Where a conveyor's belt comes back onto its end roller, fingers could be drawn in from below. This guard shuts that place off. Datum: the roller's axis and the belt's middle; x inward, z up, in mm.

- Belt 490 wide, 1.37 kg a metre; its lower strand's outer face leaves the roller at z -46.5 and hangs free to the other roller, up to 1390 away.
- Frame beams on both sides, inner faces at y ±255, from x 36 on. Each has a slot for M8 screws at z -20.
- Roller 504 long and 88 across, with a hub 26 across that fills the gap to the bearing blocks at y ±255.
- The 10 mm slots beside the belt must be closed from below for at least 150 from the axis.
- The guard may not touch the belt, nor form a new wedge with it.
- 480 a year, in a dry room.

One tray closes both slots and the belt's underside together. It is laser-cut from 1.9 mm galvanised sheet and bent up at both sides, and needs no paint.

Its floor lies 4 mm below the belt at the roller and reaches 200 mm inward. The outer edge sits right under the roller's axis, where the roller is lowest, so the gap doesn't narrow there like a wedge.

The 4 mm are there because the lower strand sags. At the tray's inner end it hangs 13.5 N/m x 0.2 m x 1.19 m / (2 x pull) = 1.6 N m / pull lower, so with a gap of 2 mm it would rub there once its pull is under 800 N. A gap of 4 mm is still too narrow for a finger. The lower strand must be kept at 600 N or more, where it sags 2.7 mm and clears the tray by 1.3 mm.

The side walls stand 510 mm apart outside, flat on the beams. Two 9 mm holes in each, at x 80 and 170, meet the slot at z -20. For the first 30 mm the walls stop at z -25, which keeps them 12 mm below the turning hub; then they slope up to full height.

CAD program (build123d, mm):

```python
"""Nip guard. Here z = 0 is the room's floor, 883 below the roller's axis."""

import math
from typing import NamedTuple
from build123d import *

X = Vector(1, 0, 0)
Y = Vector(0, 1, 0)
Z = Vector(0, 0, 1)
CUT = Mode.SUBTRACT
DRILL_POINT = 0.3  # length of a 118 degree point, in diameters
STOCK = 3  # on the machined faces of castings, which are drawn without their small inside fillets
LEAD_IN = 0.5


class Seat(NamedTuple):
    """Round machined recesses: floors at the points, open for reach along out. inner is the hole that is there already."""
    name: str
    points: list
    out: Vector
    d: float
    reach: float
    inner: float = 0
    mouth: float = 0  # a seat that fits has a lead-in this far above its floor


class Land(NamedTuple):
    """A milled flat or pocket, w along across by h, with corners of radius r."""
    name: str
    at: Vector
    out: Vector
    across: Vector
    w: float
    h: float
    reach: float = STOCK + 1
    r: float = 26


class Flange(NamedTuple):
    """A bend that begins on the line a to b and goes on to its left. The sketch has x along that line and y from the bend's end."""
    a: tuple
    b: tuple
    angle: float
    sketch: Sketch = None
    flanges: tuple = ()


class Sheet(NamedTuple):
    t: float
    sketch: Sketch
    flanges: tuple = ()
    r: float = 0
    on: Plane = Plane.XY


def facing(at, out):
    """The plane through at whose normal is out; its x is the next axis round."""
    out = Vector(out)
    return Plane(Vector(at), x_dir=X if abs(out.Z) > 0.99 else Z if abs(out.Y) > 0.01 else Y, z_dir=out)


SERIES = 40
BEAM_HEIGHT = 80
BEAM_MIDDLE = 275
ROLLER_AXIS = 883
ROLLER_D = 88
BEAM_INSIDE = BEAM_MIDDLE - SERIES / 2
BEAM_UNDER = ROLLER_AXIS - BEAM_HEIGHT / 2
BAND_T = 2.5
NIP_GUARD_LENGTH, NIP_GUARD_T, NIP_GAP, NIP_GUARD_SCREWS = 200, 1.9, 4, (80, 170)  # at a pull of 600 N the belt sags 2.7 into the gap


def plan(z):
    return Plane.XY.offset(z)


def front(x):
    """Sketch in y and z; it is extruded toward +x."""
    return Plane.YZ.offset(x)


def outline(points, r=0):
    """A polygon; a third number, or r, rounds a corner."""
    if sum(a[0] * b[1] - b[0] * a[1] for a, b in zip(points, [*points[1:], points[0]])) < 0:
        points = points[::-1]
    with BuildSketch() as sketch:
        Polygon(*[p[:2] for p in points], align=None)
        for p in points:
            if radius := p[2] if len(p) > 2 else r:
                fillet(sketch.vertices().sort_by_distance((*p[:2], 0))[0], radius)
    return sketch.sketch


def oblong(x0, x1, y0, y1, r=0):
    return outline([(x0, y0), (x1, y0), (x1, y1), (x0, y1)], r)


def centred(w, h, r=0, at=(0, 0)):
    return oblong(at[0] - w / 2, at[0] + w / 2, at[1] - h / 2, at[1] + h / 2, r)


def discs(d, points=((0, 0),)):
    with BuildSketch() as sketch:
        with Locations(*[tuple(p)[:2] for p in points]):
            Circle(d / 2)
    return sketch.sketch


def pad(plane, sketch, amount, mode=Mode.ADD):
    extrude(plane * sketch, amount, dir=plane.z_dir, mode=mode)


def machine(cuts):
    """Takes seats, lands and holes out of the part that is being built."""
    for cut in cuts:
        if isinstance(cut, Land):
            pad(Plane(cut.at, x_dir=cut.across, z_dir=cut.out), centred(cut.w, cut.h, cut.r), cut.reach, CUT)
            continue
        r = cut.d / 2
        if isinstance(cut, Seat):
            mouth = [(r, cut.mouth - LEAD_IN), (r + 2 * LEAD_IN, cut.mouth + LEAD_IN), (r, cut.mouth + LEAD_IN)] if cut.mouth else []
            profile = [(0, 0), (r, 0), *mouth, (r, cut.reach), (0, cut.reach)]
        else:
            mouth = [(r, -cut.thread), (cut.tap / 2, -cut.thread), (cut.tap / 2, 1)] if cut.tap else [(r, 1)]
            profile = [(0, -cut.depth - DRILL_POINT * cut.d), (r, -cut.depth), *mouth, (0, 1)]
        tool = Solid.revolve((Plane.XZ * outline(profile)).face(), 360, Axis.Z)
        add([facing(p, cut.out).location * tool for p in cut.points], mode=CUT)


def fold(sheet):
    """Adds a sheet with its bends and flanges to the part that is being built."""
    def leaf(place, sketch, flanges):
        if sketch:
            pad(Plane(place), sketch, sheet.t)
        for flange in flanges:
            edge = Vector(flange.b) - Vector(flange.a)
            root = place * Pos(*flange.a) * Rot(0, 0, math.degrees(math.atan2(edge.Y, edge.X)))
            centre = Pos(0, 0, sheet.t + sheet.r if flange.angle > 0 else -sheet.r)
            hinge = Plane(root * centre)
            revolve(root * (Plane.XZ * oblong(0, edge.length, 0, sheet.t)), Axis(hinge.origin, hinge.x_dir * math.copysign(1, flange.angle)), abs(flange.angle))
            leaf(root * centre * Rot(flange.angle, 0, 0) * centre.inverse(), flange.sketch, flange.flanges)
    leaf(sheet.on.location, sheet.sketch, sheet.flanges)


def nip_guard():
    """Its edge lies under the roller's axis, so that it makes no wedge with the belt."""
    t, long, floor = NIP_GUARD_T, NIP_GUARD_LENGTH, ROLLER_AXIS - ROLLER_D / 2 - BAND_T - NIP_GAP
    half, slot = BEAM_INSIDE - 2 * t, BEAM_UNDER + SERIES / 2 - floor - t
    wall = outline([(0, 0), (long, 0), (long, slot + 12, 4), (50, slot + 12, 4), (30, slot - 5), (0, slot - 5, 3)]) - discs(9, [(x, slot) for x in NIP_GUARD_SCREWS])
    walls = [Flange((0, half), (long, half), 90, wall), Flange((long, -half), (0, -half), 90, mirror(wall, front(long / 2)))]
    return Sheet(t, oblong(0, long, -half, half), walls, t, plan(floor - t))


sheet = nip_guard()
cuts = ()

with BuildPart() as part:
    fold(sheet)
    machine(cuts)

result = part.part
```
